When the air is off, a lifted magnetic piston of about 50 g must stay at the head of its cylinder, held by at least 5 N, and this fixed disc has to hold it there without a spring or a catch. Taking its seat in the body as z = 0, it hangs on a step between a 25 mm and a 26 mm bore, with a plug above at z = 0.8 mm; the lifted piston has a hub of 13.6 mm up to z = -3.3, a ring recess out to 20.6 mm with its floor at z = -5.3, a rim round that recess up to z = -1, and magnets ending at z = -9. It also carries the piston's upper stop, a bonded rubber washer 14.2 x 1.5 mm whose underside is at z = -3.3 and which takes 442 N at 0.9 MPa, and air from a hole at z = -1.5 must pass round it; 3,000 are needed a year.

Steel near the magnet gives the hold, with no moving part. The piece is turned from low-carbon 11SMnPb30 and nickel plated.

To bring steel close to the magnets, a ring reaches down into the piston's recess, to z = -4.8, which leaves 0.5 mm to its floor. It tapers from 19.5 to 17 mm over its last 2 mm. I estimate a pull of 10 N, to be tested.

Inside the ring, a 14.4 mm pocket, 3 mm deep, holds the washer against solid steel and lets the piston's hub enter with 0.4 mm all round. The hub therefore lands on rubber while the metal faces are still 0.5 mm apart.

The hub of the disc is 19.5 mm across in the 25 mm bore, which leaves a ring 2.75 mm wide for the air and the piston's rim. A 25.9 mm flange, 0.8 mm thick, rests on the step and passes the upward thrust to the plug.

The part in build123d (millimetres):

```python
"""Latch disc. Draws the lifted magnet, so that the piston stays up without air. Origin: the middle of its seat."""

from build123d import *

HEIGHT = 52
STROKE = 17.5
POLE_GAP = 0.3
CLEAR = 0.1  # play of a piece that only drops in
WIDE_CLEAR = 0.2  # play of a soft piece, or of a stack of turned ones
END_GAP = 0.5  # metal stays this far from metal at both ends of the stroke
EDGE = 0.3  # lead-in chamfer, 45 degrees
STEP_SEAL_L = 1.3
HEAD_D = 26  # takes latch disc and plug, and registers an adapter
HEAD_L = 6.2  # ends above the hold port
JOINING_SEAT_L = 1.5
JOINING_LAND = 0.5  # on each side of the seal's groove
JOINING_GROOVE_Z = JOINING_SEAT_L + JOINING_LAND
JOINING_T = JOINING_GROOVE_Z + STEP_SEAL_L + JOINING_LAND
DAMPER_T = 1.5
DAMPER_POCKET = DAMPER_T - END_GAP
UPPER_DAMPER_D = 14.2
UPPER_POCKET_D = UPPER_DAMPER_D + WIDE_CLEAR
MAGNET_L = 13.5
SPIGOT_L = 2.4  # on the piston's core; the piston's own disc is screwed down on its end
SPIGOT_BORE_L = SPIGOT_L - CLEAR
PLATE_T = 0.6
PLATE_PILOT_L = 0.6
CORE_L = PLATE_T + PLATE_PILOT_L + MAGNET_L + CLEAR  # to the foot of the spigot
DISC_HUB_L = 5.5
LATCH_FLANGE_T = 0.8
LATCH_HUB_D = 19.5  # the room round the hub is the ring way of the hold air
LATCH_RING_TIP_D = 17
LATCH_RING_L = 2
CORE_Z = POLE_GAP + JOINING_T + END_GAP
DISC_Z = CORE_Z + CORE_L + SPIGOT_L - SPIGOT_BORE_L
LATCH_Z = HEIGHT - HEAD_L
UPPER_DAMPER_Z = DISC_Z + DISC_HUB_L + STROKE
LATCH_HUB_L = LATCH_Z - UPPER_DAMPER_Z - END_GAP
UP = (Align.CENTER, Align.CENTER, Align.MIN)


def rims(builder, *places):
    """The circular edges about the z axis at each (diameter, height)."""
    circles = builder.edges().filter_by(GeomType.CIRCLE)
    return [e for e in circles for d, z in places if abs(2 * e.radius - d) < 1e-4 and (e.arc_center - Vector(0, 0, z)).length < 1e-4]


def half_section(*steps, bores=()):
    """Half section of a turned piece on the XZ plane. Steps and bores are (diameter, from, to)."""
    with BuildSketch(Plane.XZ) as half:
        for mode, bands in ((Mode.ADD, steps), (Mode.SUBTRACT, bores)):
            for d, z0, z1 in bands:
                with Locations((0, z0)):
                    Rectangle(d / 2, z1 - z0, align=Align.MIN, mode=mode)
    return half.sketch


tip = -LATCH_HUB_L - LATCH_RING_L
with BuildPart() as latch:
    revolve(half_section((HEAD_D - CLEAR, 0, LATCH_FLANGE_T), (LATCH_HUB_D, -LATCH_HUB_L, 0)), Axis.Z)
    with Locations((0, 0, tip)):
        Cone(LATCH_RING_TIP_D / 2, LATCH_HUB_D / 2, LATCH_RING_L, align=UP)
        Cylinder(UPPER_POCKET_D / 2, LATCH_RING_L + DAMPER_POCKET, align=UP, mode=Mode.SUBTRACT)
    chamfer(rims(latch, (UPPER_POCKET_D, tip)), EDGE)

result = latch.part
```
